Between the gear and the motor of a compact robot joint, a plate must carry the front bearing of the motor's shaft.

Requirements, with z = 0 at the rear face of the gear's fixed ring and z toward the motor:
- Gear ring: 60 mm outside, z = -5 to 0, clamped by four M3 screws on a 54 mm circle at 30, 150, 210 and 330°. The housing in front of it ends at z = -3.
- The gear's 44 mm cup and its drive turn right up to z = 0.
- Motor housing: flat face at z = 3, with a 37.94 mm bore to be centred on the gear.
- Ball bearing 15 × 24 × 5 mm, from z = 2 to 7. It locates the shaft against 64 N of thrust both ways, also when warm. A 17 mm spacer turns in front of it.
- The motor's windings start at z = 7.5.
- Everything lies in a 69 mm bore.
- Quantity: 36 a year.

Three diameters must be concentric here: gear ring, bearing and motor housing. One turned piece in 7075-T6 carries all of them.

A 2 mm skirt with a 60.03 mm bore fits over the gear ring and stops 1 mm short of the housing in front. On the other side a 37.91 mm pilot, 2 mm high, enters the motor housing. The plate is 3 mm thick under the screws. Inside 47 mm its face is cut back by 0.8 mm, so that the turning gear can't rub on it.

The bearing seat is 23.99 mm, a light press, and takes the bearing's full 5 mm width. A shoulder with a 21.5 mm hole stops the outer ring and lets the spacer turn. Thrust the other way, and warm running, rely on retaining compound in the seat. The boss round the bearing has a 2 mm wall and ends at z = 7, 0.5 mm before the windings.

The part in OpenSCAD (millimetres):

```openscad
// Bearing plate. z runs toward the motor; the gear ring's rear face, z = 0 in the brief, lies at z = 23.5 here.

$fn = 192;

eps = 0.01;

LIGHT_PRESS = 0.01;  // interference of bearing seats
SHRINK = 0.06;  // interference of the stator, of which warm aluminium gives up 0.02
SLIP = 0.03;  // play of pilots, taken off the shaft
LEAD = 0.4;  // lead-in chamfer
CLEAR_3 = 3.4;
CASE_D = 64;
CASE_BORE = 47;
REGISTER = 2;
BALL_D = 24;
BALL_W = 5;
BALL_SHOULDER = 21.5;
SPACER_L = 2;

// The unit of J5 to J7: strain-wave set of size 17, and motor 38 x 10
SPLINE_D = 60;
SPLINE_END = 23.5;
SPLINE_PCD = 54;
SPLINE_ANGLES = [30, 150, 210, 330];
PLATE_END = 26.5;
PILOT_END = 28.5;
FRONT_BALL_Z = SPLINE_END + SPACER_L;
STATOR_D = 38;

module circle_of(pcd, angles, z = 0) {
    for (angle = angles)
        rotate([0, 0, angle])
            translate([pcd / 2, 0, z])
                children();
}

module bearing_plate_section() {
    pilot = (STATOR_D - SHRINK - SLIP) / 2;
    seat = (BALL_D - LIGHT_PRESS) / 2;
    register = (SPLINE_D + SLIP) / 2;
    top = FRONT_BALL_Z + BALL_W;
    relief = SPLINE_END + 0.8;
    skirt = SPLINE_END - REGISTER;
    rim = CASE_D / 2;
    room = CASE_BORE / 2;

    outside = [
        [rim, skirt],
        [rim, PLATE_END],
        [pilot, PLATE_END],
        [pilot, PILOT_END - LEAD],
        [pilot - LEAD, PILOT_END],
        [seat + 2, PILOT_END],
        [seat + 2, top]
    ];
    inside = [
        [seat + LEAD, top],
        [seat, top - LEAD],
        [seat, FRONT_BALL_Z],
        [BALL_SHOULDER / 2, FRONT_BALL_Z],
        [BALL_SHOULDER / 2, relief],
        [room, relief],
        [room, SPLINE_END],
        [register, SPLINE_END],
        [register, skirt + LEAD],
        [register + LEAD, skirt]
    ];
    polygon(concat(outside, inside));
}

thick = PLATE_END - SPLINE_END;

difference() {
    rotate_extrude()
        bearing_plate_section();
    circle_of(SPLINE_PCD, SPLINE_ANGLES, SPLINE_END - eps)
        cylinder(d = CLEAR_3, h = thick + 2 * eps);
}
```
